- Holds at least 20 ml of water for the mist unit of a floor robot.
- Datum: floor under the robot's centre, z up.
- Lid: ABS, closes it for good and watertight. Outline x −88 to −52, y ±50, corners 6; underside z 54.6. A ridge 0.6 wide and 0.4 high runs along it, its middle 0.6 inside the outline. A tongue 1.2 deep runs 1.4 inside the outline.
- Wick: 6 across, upright at (−74, 0), foot at z 46.6. A spring under it, 4 across, is 2.4 long when fitted and keeps the wick up.
- Below: turning pulleys 8.6 across at (−82, 0) and (−82, −10), top z 42.9; a fixed pin head 4 across over the second, top z 43.9; belts up to z 42.
- 200,000 a year.

There are only about 10 mm between the lid and the pin head, so the tank is a shallow tray as large as the lid. ABS welds to the ABS lid; I mould it with 1.2 walls, which puts the lid's ridge on the middle of the rim. The rim stands at z 54.2, on the ridge's tip, and the weld closes that 0.4. About 27 ml then fits inside.

The underside at z 44.6 clears the pin head by 0.7. The spring doesn't fit above a flat floor, so a small sump drops 1.6 below it, 4.4 across inside. Its underside at z 43 lies beside the pulley and 1 above the belts.

Three pegs, 2.5 high, stand round the wick with 0.2 clearance and keep its foot over the spring. Rounded bottom edges and 1° of draft let the tray leave a plain two-part tool.

CAD program (CadQuery, mm):

```python
"""Tank."""

import cadquery as cq

LIGHT = 1.2
DRAFT = 1
PLAY = 0.2
INNER_R = 0.8
OUTLET_X = -74
TANK = (-88, -52, -50, 50)
TANK_CORNER_R = 6
TANK_Z = 44.6
TANK_TOP_Z = 54.6
SUMP_DEPTH = 1.6
DIRECTOR_HEIGHT = 0.4
TANK_RIM_Z = TANK_TOP_Z - DIRECTOR_HEIGHT  # drawn on the ridge's tip; the weld closes the gap
WICK_D, WICK_SPRING_D = 6, 4  # 0.23 N keep the wick up against the mist unit's disc, above the tank, as it settles
SUMP_Z = TANK_Z + LIGHT - SUMP_DEPTH


def oblong(sides, r, grow=0):
    """A rectangle (x0, x1, y0, y1) with corners of radius r, grown all round."""
    x0, x1, y0, y1 = sides
    return (
        cq.Sketch()
        .push([((x0 + x1) / 2, (y0 + y1) / 2)])
        .rect(x1 - x0 + 2 * grow, y1 - y0 + 2 * grow)
        .reset()
        .vertices()
        .fillet(r + grow)
        .reset()
    )


def make_tank():
    floor = TANK_Z + LIGHT
    rim = cq.Workplane("XY", origin=(0, 0, TANK_RIM_Z))
    body = (
        rim.placeSketch(oblong(TANK, TANK_CORNER_R))
        .extrude(TANK_Z - TANK_RIM_Z, taper=DRAFT)
        .faces("<Z")
        .edges()
        .fillet(INNER_R + LIGHT)
    )
    cavity = (
        cq.Workplane("XY", origin=(0, 0, TANK_RIM_Z))
        .placeSketch(oblong(TANK, TANK_CORNER_R, -LIGHT))
        .extrude(floor - TANK_RIM_Z, taper=DRAFT)
        .faces("<Z")
        .edges()
        .fillet(INNER_R)
    )

    # a sump holds the wick's spring, and three pegs stand round the wick's foot
    sump = (
        cq.Workplane("XY", origin=(OUTLET_X, 0, TANK_Z))
        .circle(WICK_SPRING_D / 2 + PLAY + LIGHT)
        .extrude(SUMP_Z - LIGHT - TANK_Z, taper=DRAFT)
        .faces("<Z")
        .edges()
        .fillet(LIGHT)
    )
    spring_seat = (
        cq.Workplane("XY", origin=(OUTLET_X, 0, floor))
        .circle(WICK_SPRING_D / 2 + PLAY)
        .extrude(SUMP_Z - floor, taper=DRAFT)
    )
    pegs = (
        cq.Workplane("XY", origin=(OUTLET_X, 0, floor))
        .polarArray(WICK_D / 2 + 1, 0, 360, 3)
        .circle(1.6 / 2)
        .extrude(2.5, taper=3)
    )
    return body.cut(cavity).union(sump).cut(spring_seat).union(pegs)


result = make_tank()
```
